A spring motor has two horizontal steel plates, 4 mm thick and 90 mm apart, joined by two upright side pieces. Design one piece that serves on both sides. Measure back from the turntable spindle's axis and up from the lower plate. The piece carries a bronze bush of 16 mm outside diameter for the spring's arbor, 55.0 mm back and 58 up. On the right side it also takes a 12 mm bush for the winding shaft, 20.3 back and 78 up, and a 6 mm steel stud for the pawl, 79 back and 77 up. A gear of 39.3 mm radius turns round the spindle just above the lower plate, and the left piece stands 15 mm beside that axis. A released crank jerks the stud with 480 N and the arbor's bush with 560. The bearings must stay in line when the frame is rebuilt. The plates will be drilled to suit. 400 a year.

One plate of aluminium 6061-T6, 10 mm thick, does for both sides; on the left two bores stay empty. It is laser-cut, the edges that carry the plates are milled to 90 mm, and all holes are made in one jig, so that the bearings keep their places.

At the top it runs from 5 to 86 mm back, to surround the winding bush. At the foot it starts only at 40 mm, clear of the gear, and a slope joins the two.

The thickness comes from the edges: an M4 thread there keeps 3 mm of metal on each side. Two M4 holes go in at the top and two at the foot.

Screws clamp but do not locate, so 3 mm dowels do that, two above and one below. Their holes are reamed to 2.98 mm and the pins press in. On the 16 mm bore, 560 N are only 5 MPa, even if the bush fills just 7 mm of its depth.

The model, in CadQuery:

```python
"""Motor cheek, lying flat: x runs back from the spindle's axis, y up from the lower plate's top face, z through the thickness.

The names keep the motor's own axes, y for back and z for up; FRONT and BACK are the edge holes' ways, down and up.
"""

from math import cos, radians, sin
import cadquery as cq

INSIDE_H = 155
FOOT_H = 4
PLINTH_H = 22
TOP_T = 15
Z_FLOOR = FOOT_H + PLINTH_H
Z_UNDER = Z_FLOOR + INSIDE_H
TIGHT_IN_ALUMINIUM = 0.02
PLATE_T, FRAME_H, CHEEK_T, MOTOR_PLATE_T = 4, 90, 10, 1.5
MOUNT_SLEEVE_L = 25
MOUNT_GAP = (MOUNT_SLEEVE_L - TOP_T - MOTOR_PLATE_T) / 2
Z_DECK = Z_UNDER - MOUNT_GAP - PLATE_T
Z_BED = Z_DECK - FRAME_H
MAIN_MODULE, MAIN_TEETH, MAIN_HELIX = 0.6, 150, -30
WINDING_MODULE, WINDING_WHEEL_TEETH, WINDING_PINION_TEETH = 1.25, 48, 16
STARTS = 5
WORM_D = STARTS * MAIN_MODULE / sin(radians(-MAIN_HELIX))
ARBOR_Y, Z_ARBOR = (MAIN_MODULE * MAIN_TEETH / cos(radians(MAIN_HELIX)) + WORM_D) / 2, Z_DECK - 32
CHEEK_FRONT, CHEEK_FOOT, CHEEK_BACK = 5, 40, 86
CHEEK_TOP_SCREWS, CHEEK_FOOT_SCREWS = (33, 68), (48, 78)
DOWEL_D, DOWEL_L, CHEEK_TOP_DOWELS, CHEEK_FOOT_DOWELS = 3, 10, (44, 80), (63,)  # they keep the bearings in line
WINDING_GAP, WINDING_ANGLE = WINDING_MODULE * (WINDING_WHEEL_TEETH + WINDING_PINION_TEETH) / 2, 30
CRANK_Y, Z_CRANK = ARBOR_Y - WINDING_GAP * cos(radians(WINDING_ANGLE)), Z_ARBOR + WINDING_GAP * sin(radians(WINDING_ANGLE))
PAWL_BACK = 24
PAWL_UP = 19
PAWL_STUD_D = 6
FRONT = -1
BACK = 1
PITCH = {4: 0.7}


def tap_drill(d):
    return round(d - PITCH[d], 2)


def bore(y, z, way, *corners):
    """A round tool in the middle of the cheek's edge, from corners (radius, depth)."""
    return (
        cq.Workplane("XY", origin=(y, z, CHEEK_T / 2))
        .polyline([(r, way * depth) for r, depth in corners])
        .close()
        .revolve(360, (0, 0, 0), (0, 1, 0))
    )


def dowel_hole(y, z, way):
    r, depth = (DOWEL_D - TIGHT_IN_ALUMINIUM) / 2, DOWEL_L - PLATE_T + 1
    return bore(y, z, way, (0, 0), (0, depth + 0.6 * r), (r, depth), (r, 0))


def tapped(y, z, way, d, length):
    r, depth = tap_drill(d) / 2, length + 3 * PITCH[d]
    return bore(y, z, way, (0, 0), (0, depth + 0.6 * r), (r, depth), (r, length), (d / 2, length), (d / 2, 0))


cheek = (
    cq.Workplane("XY")
    .polyline([
        (CHEEK_FOOT, 0), (CHEEK_BACK, 0), (CHEEK_BACK, FRAME_H),
        (CHEEK_FRONT, FRAME_H), (CHEEK_FRONT, FRAME_H - 22), (CHEEK_FOOT, 35),
    ])
    .close()
    .extrude(CHEEK_T)
)
for x, y, radius in ((CHEEK_FOOT, 35, 20), (CHEEK_FRONT, FRAME_H - 22, 8)):
    cheek = cheek.edges("|Z").edges(cq.selectors.NearestToPointSelector((x, y, CHEEK_T / 2))).fillet(radius)

for y, z, d in (
    (ARBOR_Y, Z_ARBOR - Z_BED, 16),
    (CRANK_Y, Z_CRANK - Z_BED, 12),
    (ARBOR_Y + PAWL_BACK, Z_ARBOR + PAWL_UP - Z_BED, PAWL_STUD_D),
):
    cheek = cheek.cut(cq.Workplane("XY").center(y, z).circle(d / 2).extrude(CHEEK_T))

for z, way, dowels, screws in (
    (FRAME_H, FRONT, CHEEK_TOP_DOWELS, CHEEK_TOP_SCREWS),
    (0, BACK, CHEEK_FOOT_DOWELS, CHEEK_FOOT_SCREWS),
):
    for y in dowels:
        cheek = cheek.cut(dowel_hole(y, z, way))
    for y in screws:
        cheek = cheek.cut(tapped(y, z, way, 4, 10))

result = cheek
```
